- Joins a robot's upper-arm tube to a joint housing, one at each end of the tube: 4,000 a year.
- Datum: the housing's port face, z pointing along the tube.
- Housing: face 115 mm across; bore 90 mm, 6.5 mm deep; eight M4 threads 8.5 mm deep on a 100 mm circle, 15° either side of each axis. An M3 locating screw points inward at 0°, 3.8 mm inside the face, its tip at radius 43.5.
- Tube: 86 mm outside, 78 mm inside, its end at z = 4. A notch 3.03 mm wide and 5.5 mm deep at 180° takes a 3 mm dowel, which sets the two joints parallel.
- Wires pass through the middle.
- Screws can only be reached from the tube's side.
- Bending load: 207 N m at starts.
- People may touch it, so no sharp steps.

A ring with a spigot at one end and a socket at the other is lathe work. I turn it from 6061, mill the screw recesses and anodise it black.

The tube is glued into a socket 26 mm deep with a 0.05 mm glue line. At 207 N m the glue sees about 207,000 / (π × 43² × 26) = 1.4 MPa, so no screws need to pierce the tube. A blind 3 mm hole at radius 41 holds the dowel that clocks it.

Eight M4 × 16 screws sit at z = 9 in recesses 7.5 mm wide, open towards the tube for a straight key. That leaves 7 mm in the housing's threads. The most loaded screw takes about 1.0 kN from the bending load.

Outside, two arcs lead from the 115 mm foot to a 90 mm neck, so the only edges left for a sleeve to catch are those of the screw recesses and a 2 mm step down to the tube. Left sharp, the outer lip of each recess would be a wedge of about 34°, which the brief rules out on a part that people touch. All of these edges therefore have a 0.5 mm round, and the two arcs meet without a kink, so that it runs smoothly about each recess. A notch in the spigot clears the locating screw. The 76 mm bore leaves the wires free.

The part in CadQuery (millimetres):

```python
"""Collar."""

import cadquery as cq

CLEAR = 4.5
LEAD_IN = 0.4  # chamfer on bores, spigots and shaft ends
PLAY = 0.03  # off the radius of a spigot
BOND = 0.05  # glue line
PORT_R = 57.5
COUPLE_R = 50
COUPLE_ANGLES = (15, 75)  # and every 90 degrees from there
SPIGOT = 45
SPIGOT_LENGTH = 6
LOCATING_DEPTH = 3.8
COLLAR_H, COLLAR_SKIRT, COLLAR_NECK, COLLAR_SEAT, COLLAR_POCKET = 30, 7, 45, 9, 7.5
COLLAR_FLARE = ((50, 23, 22), (COLLAR_NECK, COLLAR_H, -18.758))  # two arcs, tangent where they meet: radius and height at the end, radius of the arc
COLLAR_ROUND = 0.5  # on the edges that a hand or sleeve can meet
COLLAR_FLOOR, COLLAR_BORE = 4, 38
LINK_PIN = 3
COLLAR_PIN_R = 41
COLLAR_PIN_SEAT = 4.5
UPPER_R = 43


def level(z):
    return cq.Workplane("XY", origin=(0, 0, z))


def collar_section():
    """The two edges that end at the points of COLLAR_FLARE are arcs."""
    spigot_r, tube_r = SPIGOT - PLAY, UPPER_R + BOND
    (r1, z1, arc1), (r2, z2, arc2) = COLLAR_FLARE
    return (
        cq.Workplane("XZ")
        .moveTo(COLLAR_BORE + LEAD_IN, -SPIGOT_LENGTH)
        .lineTo(spigot_r - LEAD_IN, -SPIGOT_LENGTH)
        .lineTo(spigot_r, -SPIGOT_LENGTH + LEAD_IN)
        .lineTo(spigot_r, 0)
        .lineTo(PORT_R - 0.3, 0)
        .lineTo(PORT_R, 0.3)
        .lineTo(PORT_R, COLLAR_SKIRT)
        .radiusArc((r1, z1), -arc1)
        .radiusArc((r2, z2), -arc2)
        .lineTo(tube_r + LEAD_IN, COLLAR_H)
        .lineTo(tube_r, COLLAR_H - LEAD_IN)
        .lineTo(tube_r, COLLAR_FLOOR)
        .lineTo(COLLAR_BORE, COLLAR_FLOOR)
        .lineTo(COLLAR_BORE, -SPIGOT_LENGTH + LEAD_IN)
        .close()
    )


def dowel_seat(x, y, z, d, depth):
    """Blind, so that a dowel can't work through; the drill goes deeper than the reamer"""
    reamed = level(z).center(x, y).circle(d / 2).extrude(-depth)
    drilled = level(z).center(x, y).circle(d / 2 - 0.1).extrude(-depth - 1)
    return reamed.union(drilled)


def make_collar():
    collar = collar_section().revolve(360, (0, 0), (0, 1))
    for angle in COUPLE_ANGLES:  # each turned to its angle, so that all the rims are alike
        collar = collar.cut(
            level(COLLAR_SEAT)
            .polarArray(COUPLE_R, angle, 360, 4)
            .circle(COLLAR_POCKET / 2)
            .extrude(COLLAR_H - COLLAR_SEAT)
        )
    for angle in COUPLE_ANGLES:
        collar = collar.cut(
            level(0).polarArray(COUPLE_R, angle, 360, 4).circle(CLEAR / 2).extrude(COLLAR_H)
        )
    collar = collar.edges("%BSPLINE").fillet(COLLAR_ROUND)  # rims of the recesses
    collar = (
        collar.faces(">Z").edges(cq.selectors.RadiusNthSelector(-1)).fillet(COLLAR_ROUND)
    )  # step down to the tube
    locating_notch = level(-LOCATING_DEPTH + 1.8).center(SPIGOT - 2, 0).rect(12, 3.1).extrude(-SPIGOT_LENGTH)
    return collar.cut(locating_notch).cut(
        dowel_seat(-COLLAR_PIN_R, 0, COLLAR_FLOOR, LINK_PIN, COLLAR_PIN_SEAT)
    )


result = make_collar()
```
